Two servo motors stand out from the shoulder of a robot arm, one upright and one lying, and each needs a cover against knocks, dust and showers; that makes 24 covers a year. From the machined face on which the motor sits, the motor is 130 mm square and 270 mm long, and its 14 mm cable plugs in from one side at 281 mm in a socket that ends at 292 mm. The face is 190 mm across and has four M5 threads on a 164 mm circle, in line with the motor's sides. The motor gets warm and must be able to lose heat.

A deep box with a closed end is awkward to bend from sheet, and 24 a year don't pay for a mould. I print it in PA12 powder, which needs no supports inside, and use the same hood for both motors.

It is 148 mm square and 328 mm high, with 3.5 mm walls and a 5 mm end. That leaves 5.5 mm of air on each side of the motor and 31 mm beyond the socket. The corners have a 26 mm radius and the end edge 10 mm, so that knocks glance off. A sharp end edge in the hollow would leave only 1.8 mm of wall behind the rounded edge, so the hollow has a 6 mm radius there, which keeps the full 3.5 mm.

At the foot a round flange, 184 mm across and 8 mm thick, carries four 5.5 mm holes outside the walls, where a key reaches them. Eight slots of 24 by 6 mm near the foot let air in. The cable leaves through an opening 48 by 52 mm beside its socket, which also lets warm air out when the motor is upright. These openings let in some dust and spray, so the hood shields the motor but doesn't seal it. A shallow groove runs round the hood near its end.

The part in FreeCAD (millimetres):

```python
"""Motor hood."""

import math
import FreeCAD as App
import Part
from FreeCAD import Vector

CLEAR = {3: 3.4, 4: 4.5, 5: 5.5, 6: 6.6, 8: 9, 10: 11, 12: 13.5, 16: 17.5, 20: 22}  # ISO 273 medium
X, Y, Z = Vector(1, 0, 0), Vector(0, 1, 0), Vector(0, 0, 1)


def polar(r, angle, centre=(0, 0)):
    return centre[0] + r * math.cos(math.radians(angle)), centre[1] + r * math.sin(math.radians(angle))


def ring(d, count, start=0, centre=(0, 0)):
    return [polar(d / 2, start + 360 * k / count, centre) for k in range(count)]


def both(size):
    return -size, size


def block(x0, x1, y0, y1, z0, z1, r=0, axis=Z):
    """A box whose edges along the axis are rounded."""
    box = Part.makeBox(x1 - x0, y1 - y0, z1 - z0, Vector(x0, y0, z0))
    if r == 0:
        return box
    edges = [e for e in box.Edges if abs(e.tangentAt(e.FirstParameter).dot(axis)) > 0.9]
    return box.makeFillet(r, edges)


def round_top(shape, z, r):
    return shape.makeFillet(r, [e for e in shape.Edges if e.BoundBox.ZMin > z - 0.1])


HOOD_SCREWS = ring(164, 4)
HOOD_HEIGHT, HOOD_FOOT, HOOD_EXIT, HOOD_SEAM = 328, 8, 285, 316


def make_motor_hood():
    """Covers the motor of axis 1 or 2; the cable leaves on the +x side."""
    hood = round_top(block(*both(74), *both(74), 0, HOOD_HEIGHT, r=26), HOOD_HEIGHT, 10)

    seam = block(*both(80), *both(80), HOOD_SEAM, HOOD_SEAM + 1.5)
    seam = seam.cut(block(*both(73), *both(73), HOOD_SEAM - 1, HOOD_SEAM + 3, r=25))
    hood = hood.cut(seam)

    foot = Part.makeCylinder(184 / 2, HOOD_FOOT)
    foot.rotate(Vector(0, 0, 0), Z, 45)  # puts the seam line inside a corner of the hood
    hood = hood.fuse(foot).removeSplitter()

    # keeps 3.5 mm of wall behind the rounded end edge
    cavity = block(*both(70.5), *both(70.5), 0, HOOD_HEIGHT - 5, r=22.5)
    hood = hood.cut(round_top(cavity, HOOD_HEIGHT - 5, 6))

    for u in both(34):
        hood = hood.cut(block(*both(80), u - 12, u + 12, 18, 24, r=2.5, axis=X))
        hood = hood.cut(block(u - 12, u + 12, *both(80), 18, 24, r=2.5, axis=Y))

    for x, y in HOOD_SCREWS:
        hood = hood.cut(Part.makeCylinder(CLEAR[5] / 2, HOOD_FOOT, Vector(x, y, 0)))

    return hood.cut(block(60, 80, *both(24), HOOD_EXIT - 22, HOOD_EXIT + 30, r=16, axis=X))


result = make_motor_hood()
Part.show(result)
```
